- The right arm and fist of a child-sized robot figure that holds a handlebar. It never moves, but must look like an arm with a gripping hand.
- Datum: the shoulder point, 133 mm from the robot's middle. The arm's axis leans 30 degrees forward from the plumb.
- Shoulder: two shells close round the arm's top. Their collar has a 30.3 mm hole, from 15.3 to 17.3 mm down the axis. A 2.8 mm pin from the front, 9 mm down, reaches to 15 mm from the axis. The shells end 31 mm down on the outer side and 44 mm down on the torso side; their rounded room reaches 28.5 mm from the axis to front and back, 26 mm outward and 33 mm toward the torso.
- Handlebar grip: level, crosswise, 148 mm ahead of the shoulder and 217 mm below. The fist fits between 113 and 169 mm from the robot's middle. The grip is 22.7 mm thick at the inner side and 23.8 mm at the outer. A 2.8 mm pin, 15.5 mm above its axis, enters 4 mm from outside.
- Torso side: 97 mm from the middle at the chest, 101 mm at the hips.
- Load: 20 N level pull at the hand.
- Indoors; 2,000 a year.

A fixed arm with a light load can be an empty skin. Blow moulding makes it in one piece of HDPE with 2 mm walls, without the seam screws that two moulded halves would need.

The top is a 30 mm neck with a 38 mm bead above the shoulder's collar, so the arm can't pull out. With 20 N at the hand, some 200 mm below the collar, the neck's section of about 1,155 mm³ sees 3.5 MPa, well within HDPE.

Elbow, cuff and four curled fingers are shaped in the skin. The fist is 55.5 mm wide, which leaves 0.5 mm at the bar's end.

Holes are drilled after blowing, because blown walls don't hold a fit: 23 and 24 mm for the tapered grip, and 3 mm each for the two pins that keep fist and arm from turning.

The model, in CadQuery:

```python
"""Right arm, about the shoulder point. It is drawn upright: z runs up the arm's own axis, which leans 30 degrees in the robot; -y is the front. The figures are the left arm's, with +x the outer side; the last line mirrors it, so that -x is the right arm's outer side."""

import math
import cadquery as cq

BLOWN_WALL = 2
POST_Y = -148
BAR_Z = 673
BAR_END = 113
GRIP_D = 24
GRIP_OUT = 176
GRIP_CAP = 7
GRIP_KEY_D, GRIP_KEY_R = 3, 15.5  # a pin under the cap stands in the fist, so that the arm can't swing on the grip
TORSO_Z = 800
SHOULDER_X, SHOULDER_Y, ARM_LEAN = 133, 90, 30
ARM_NECK_R = 15
ARM_NECK = [((0, -3), 0), ((-7, -11), 4), ((-15, -18), 0)]  # rings: from z to z, and how far they stand out
UPPER_ARM = [(-31, -24.5, 24, -25, 26, 2.15), (-53, -25.5, 25.5, -22.5, 30.5, 2.3), (-75, -26.5, 26.5, -18, 35, 2.5), (-97, -25.5, 27, -14, 37, 2.5)]
ELBOW = [(-101, -26, 27.5, -16, 39, 2.5), (-112, -25.5, 28, -15, 39.5, 2.5), (-123, -24.5, 28.5, -14.5, 39.5, 2.5)]
FOREARM = [(-126, -24, 28.5, -15.5, 39, 2.5), (-151, -21, 28.5, -15.5, 33.5, 2.5), (-181, -18, 27, -21, 25, 2.5), (-211, -15.5, 25, -26.5, 13.5, 2.4)]
ELBOW_PLATES = [(-102, -28, 29.5, -6, 29, 4), (-124, -27.5, 31, -6, 30, 4), (-146, -24, 31, -7, 26.5, 4)]  # they stand out at both sides
CUFF = [(-215, -16.5, 26, -29.5, 13.5, 2.4), (-230, -15, 24.5, -31, 8, 2.4)]
PALM = [(-238, -17, 30, -38, 7, 2.7), (-250, -19, 33.5, -44.5, 7.5, 3), (-262, -16, 31, -41, 2, 3)]
FIST_X0, FIST_X1, FIST_R, FINGER_DIP = BAR_END + 0.5 - SHOULDER_X, GRIP_OUT - GRIP_CAP - SHOULDER_X, 23.5, 1.4  # shut in between the bar's end and the grip's cap
FIST_BORES = (GRIP_D - 1, GRIP_D)  # in its inner and its outer wall
ARM_KEY_Z, ARM_KEY_D = -9, 3  # a pin in the shoulder keeps the arm from turning


def section(z, x0, x1, y0, y1, power):
    """A limb's section at z. power: 2 is an ellipse, 3 full, 5 nearly square."""
    points = []
    for k in range(16):
        c, s = math.cos(k * math.pi / 8), math.sin(k * math.pi / 8)
        size = (abs(c) ** power + abs(s) ** power) ** (-1 / power)
        points.append(((x0 + x1 + (x1 - x0) * c * size) / 2, (y0 + y1 + (y1 - y0) * s * size) / 2))
    return (
        cq.Workplane("XY", origin=(0, 0, z))
        .spline(points, periodic=True, parameters=[float(k) for k in range(17)], makeWire=True)
        .val()
    )


def moved_in(rows, inset):
    """The rows of the room inside a limb, whose wall is the inset thick, square to the skin."""
    ways, inner = (-1, 1, -1, 1), []
    leans = [[math.atan(way * (b[i] - a[i]) / (b[0] - a[0])) for i, way in enumerate(ways, 1)] for a, b in zip(rows, rows[1:])]
    for k, row in enumerate(rows):
        pairs = list(zip(leans[max(k - 1, 0)], leans[min(k, len(leans) - 1)]))
        rise = sum(inset * (math.sin(a) + math.sin(b)) / (1 + math.cos(a - b)) for a, b in pairs) / 4 if 0 < k < len(leans) else 0
        steps = [sum((inset - rise * math.sin(a)) / math.cos(a) for a in pair) / 2 for pair in pairs]
        inner.append((row[0] + rise, *(row[i] - way * step for (i, way), step in zip(enumerate(ways, 1), steps)), row[5]))
    return inner


def limb(parts, inset=0):
    """Lofts along z through rows (z, x0, x1, y0, y1, power). Each part flows, and a short ramp leads on to the next."""
    wires, lofts, k = [section(*row) for row in moved_in([row for part in parts for row in part], inset)], [], 0
    for part in parts:
        lofts.append(cq.Solid.makeLoft(wires[k:k + len(part)]))
        k += len(part)
        if k < len(wires):
            lofts.append(cq.Solid.makeLoft(wires[k - 1:k + 1], True))
    skins = [face for loft in lofts for face in loft.Faces() if face.geomType() != "PLANE"]
    ends = [cq.Face.makeFromWires(wire) for wire in (wires[0], wires[-1])]
    return cq.Solid.makeSolid(cq.Shell.makeShell([ends[0], *skins, ends[1]])).fix()


def plates(rows, inset=0, ramp=5):
    """A loft that stands out of a limb here and there; at both ends it dives in under the skin."""
    def sunk(row, other):
        z, x0, x1, y0, y1, power = row
        return [(z + math.copysign(step, z - other[0]), x0 + ramp, x1 - ramp, y0 + ramp, y1 - ramp, power) for step in (ramp, ramp + 1)]
    return limb([sunk(rows[0], rows[1])[::-1], rows, sunk(rows[-1], rows[-2])], inset)


def bottle_neck(rings, radius, x=0):
    """The rows of a blown neck with its bead."""
    return [[(z, x - radius - bead, x + radius + bead, -radius - bead, radius + bead, 2) for z in span] for span, bead in rings]


def in_arm(y, z):
    """A point of the robot, level with the shoulder in x, in the arm's own frame."""
    lean = cq.Location((0, 0, 0), (1, 0, 0), ARM_LEAN)
    return cq.Vector(*(lean * cq.Location((0, y, z - TORSO_Z - SHOULDER_Y))).toTuple()[0])


FIST = in_arm(POST_Y, BAR_Z)  # the grip's axis, in the arm
FIST_KEY = in_arm(POST_Y, BAR_Z + GRIP_KEY_R)


def fingers(inset):
    """Four fingers side by side, curled round the grip."""
    pitch, top = (FIST_X1 - FIST_X0) / 4, FIST_R - inset
    x0, x1 = FIST_X0 + inset, FIST_X1 - inset
    gaps = [(FIST_X0 + k * pitch, top - FINGER_DIP) for k in (1, 2, 3)]
    tips = [(FIST_X0 + (k + 0.5) * pitch, top) for k in range(4)]
    shoulder = FIST_R - 9
    return (
        cq.Workplane("XZ", origin=(0, FIST.y, FIST.z))
        .moveTo(x0, 0)
        .lineTo(x0, shoulder)
        .spline([(tips[0][0] + 1, top), gaps[0]], tangents=[(0, 1), (1, -0.6)], includeCurrent=True)
        .threePointArc(tips[1], gaps[1])
        .threePointArc(tips[2], gaps[2])
        .spline([(tips[3][0] - 1, top), (x1, shoulder)], tangents=[(1, 0.6), (0, -1)], includeCurrent=True)
        .lineTo(x1, 0)
        .close()
        .revolve(360, (0, 0, 0), (1, 0, 0))
        .val()
    )


def arm_form(inset=0):
    arm = limb([*bottle_neck(ARM_NECK, ARM_NECK_R), UPPER_ARM, ELBOW, FOREARM, CUFF, PALM], inset)
    return cq.Workplane(obj=arm.fuse(plates(ELBOW_PLATES, inset), fingers(inset)).clean())


ARM_BEAD_R = ARM_NECK_R + ARM_NECK[1][1]
ARM_HOLES = [((FIST_X0 - 1, FIST.y, FIST.z), (1, 0, 0), FIST_BORES[0], 12), ((FIST_X1 + 1, FIST.y, FIST.z), (-1, 0, 0), FIST_BORES[1], 12),
             ((FIST_X1 + 1, FIST_KEY.y, FIST_KEY.z), (-1, 0, 0), GRIP_KEY_D, 8), ((0, -ARM_BEAD_R - 1, ARM_KEY_Z), (0, 1, 0), ARM_KEY_D, 6)]


def blown(form, holes):
    piece = form().cut(form(BLOWN_WALL))
    for at, along, d, depth in holes:
        piece = piece.cut(cq.Workplane(obj=cq.Solid.makeCylinder(d / 2, depth, cq.Vector(*at), cq.Vector(*along))))
    return piece


result = blown(arm_form, ARM_HOLES).mirror("YZ")
```
